- Job: caps the rear end of one stator tooth, carries the turns round that end and brings the coil's two ends to a circuit board. 720,000 a year.
- Datum: end face of the iron stack, motor axis, tooth centre line.
- Iron: tooth 2.7 wide between 10.9 and 14.9 radius; a 1.0 hole at 15.5 radius on the centre line; two 0.9 pegs standing 0.2 proud, at (0, 11.8) and (2.1, 15.85).
- Slot films, 0.25 thick, stand 1.4 out of the stack on both flanks.
- Coil: 0.31 wire, building up to 2.0 high.
- Board: underside at 4.2, with 0.9 holes at 15.5 radius, 7.5 degrees either side of the centre line, for 0.6 pins.
- The neighbours sit at 30 degree pitch, and each slides in along the motor's axis with a small rib at 16.2 radius.
- Room: outside the 20.7 bore, inside a 33.95 bore.
- Winding heat about 110 C; flame-retardant.

Wire, pins and board all meet here, so I mould one part in PBT-GF30 V0 round its two pins; they then need no fitting of their own.

The saddle is 3.2 wide, the tooth plus two films, and 1.8 thick, with 0.4 radii where the wire turns. Recesses 1.4 deep let the films run in under the coil's ends. Walls 3.5 high stand at both ends of the saddle. The outermost turns rise to 3.8, so the top layer at the yoke stands 0.3 above its wall and relies on tidy winding and varnish.

A rest, 2 wide, rises to 4.2 and carries the board 0.4 clear of those turns. The pins sit 1.7 deep in the outer wall.

A 0.9 peg, 1.4 long, locates the cap in the iron. Shallow reliefs clear the last sheet's pegs, so the cap lies flat, and scallops in the outer wall let the neighbour's rib slide past.

The model, in build123d:

```python
"""Rear insulator. Also holds the coil's two pins, and carries the connection board."""

import math
from build123d import *

CORE_DRAFT = 3
TEETH = 12
STATOR_D, STATOR_BORE = 34, 20.7
TOOTH_W, SHOE_W, SHOE_Y, YOKE_Y, SLOT_R = 2.7, 4.2, 10.9, 14.9, 0.4
RIB_R = 16.2
RIB_D = 0.7
RIB_ANGLE = 0.8
INTERLOCKS = ((0, 11.8), (2.1, 15.85))
INTERLOCK_D = 0.9
INTERLOCK_H = 0.2
PEG_Y, PEG_D, PEG_L, PEG_PLAY = 15.5, 1, 1.4, 0.1
LINER_T = 0.25
CAP_T, CAP_R, CAP_WALL_H, CAP_INNER_W, CAP_OUTER_R = 1.8, 0.4, 3.5, 5, 16.4
LINER_LAP = CAP_T - CAP_R  # onto each insulator: 1.5 of creepage to the stack's ends
CAP_REST_W, CAP_REST_H = 2, 4.2  # carries the connection board
CAP_PLAY = 0.15  # to the segment's edge and its pegs
COIL_PIN_R = 15.5
COIL_PIN_D = 0.6
COIL_PIN_DEEP = 1.7
TOOTH_ANGLE = 360 / TEETH


def polar(r, angle):
    return r * math.cos(math.radians(angle)), r * math.sin(math.radians(angle))


def slope(angle):
    return math.tan(math.radians(angle))


def level(z):
    return Plane.XY.offset(z)


def discs(plane, d, points=((0, 0),)):
    with BuildSketch(plane) as sketch:
        with Locations(*points):
            Circle(d / 2)
    return sketch.sketch


CAP_PINS = [polar(COIL_PIN_R, 90 + side * TOOTH_ANGLE / 4) for side in (-1, 1)]


def slots():
    """The room on both sides of a tooth, and beside its shoe."""
    with BuildSketch() as room:
        with Locations(*[(side * (TOOTH_W + STATOR_D) / 2, (SHOE_Y + YOKE_Y) / 2) for side in (-1, 1)]):
            RectangleRounded(STATOR_D, YOKE_Y - SHOE_Y, SLOT_R)
        with Locations(*[(side * (SHOE_W + STATOR_D) / 2, SHOE_Y) for side in (-1, 1)]):
            Rectangle(STATOR_D, YOKE_Y - SHOE_Y)
    return room.sketch


def within_segment(y, gap):
    """Half the segment's width at y, less a gap to its edge."""
    return y * slope(TOOTH_ANGLE / 2) - gap / math.cos(math.radians(TOOTH_ANGLE / 2))


COIL_FROM = SHOE_Y + LINER_T
COIL_TO = YOKE_Y - LINER_T
COIL_CORE = TOOTH_W + 2 * LINER_T


def cap_wall(width):
    inner, outer = within_segment(COIL_TO, CAP_PLAY), within_segment(STATOR_D, CAP_PLAY)
    with BuildSketch() as wall:
        Polygon((-inner, COIL_TO), (inner, COIL_TO), (outer, STATOR_D), (-outer, STATOR_D), align=None)
        Circle(CAP_OUTER_R, mode=Mode.INTERSECT)
        Rectangle(width, 2 * STATOR_D, mode=Mode.INTERSECT)
        with Locations(*[polar(RIB_R, 90 + side * (TOOTH_ANGLE / 2 - RIB_ANGLE)) for side in (-1, 1)]):  # the neighbour's rib slides past
            Circle(RIB_D / 2 + CAP_PLAY, mode=Mode.SUBTRACT)
    return wall.sketch


def insulator():
    """Caps one end of a tooth: a saddle for the turns between two walls, and a peg."""
    with BuildPart() as cap:
        with Locations((0, COIL_FROM, 0)):
            Box(COIL_CORE, COIL_TO - COIL_FROM, CAP_T, align=(Align.CENTER, Align.MIN, Align.MIN))
        fillet(cap.edges().filter_by(Axis.Y).group_by(Axis.Z)[-1], CAP_R)
        with BuildSketch():
            Rectangle(CAP_INNER_W, COIL_FROM, align=(Align.CENTER, Align.MIN))
            Circle(STATOR_BORE / 2, mode=Mode.SUBTRACT)
        extrude(amount=CAP_WALL_H)
        extrude(cap_wall(STATOR_D), CAP_WALL_H, dir=(0, 0, 1))
        extrude(slots(), LINER_LAP, mode=Mode.SUBTRACT)
        extrude(discs(level(0), PEG_D - PEG_PLAY, [(0, PEG_Y)]), -PEG_L)
    return cap.part


def interlock_reliefs():
    """Room for the last sheet's pegs; the one on the yoke is open to the rim."""
    with BuildPart() as reliefs:
        with BuildSketch():
            with Locations(*INTERLOCKS):
                Circle((INTERLOCK_D + CAP_PLAY) / 2)
            with Locations(INTERLOCKS[-1]):
                Rectangle(INTERLOCK_D + CAP_PLAY, INTERLOCK_D, align=(Align.CENTER, Align.MIN))
        extrude(amount=INTERLOCK_H + CAP_PLAY)
    return reliefs.part


with BuildPart() as cap:
    add(insulator())
    extrude(cap_wall(CAP_REST_W).moved(Pos(0, 0, CAP_WALL_H)), CAP_REST_H - CAP_WALL_H, dir=(0, 0, 1), taper=CORE_DRAFT)
    extrude(discs(level(CAP_WALL_H), COIL_PIN_D, CAP_PINS), -COIL_PIN_DEEP, mode=Mode.SUBTRACT)
    add(interlock_reliefs(), mode=Mode.SUBTRACT)

result = cap.part
```
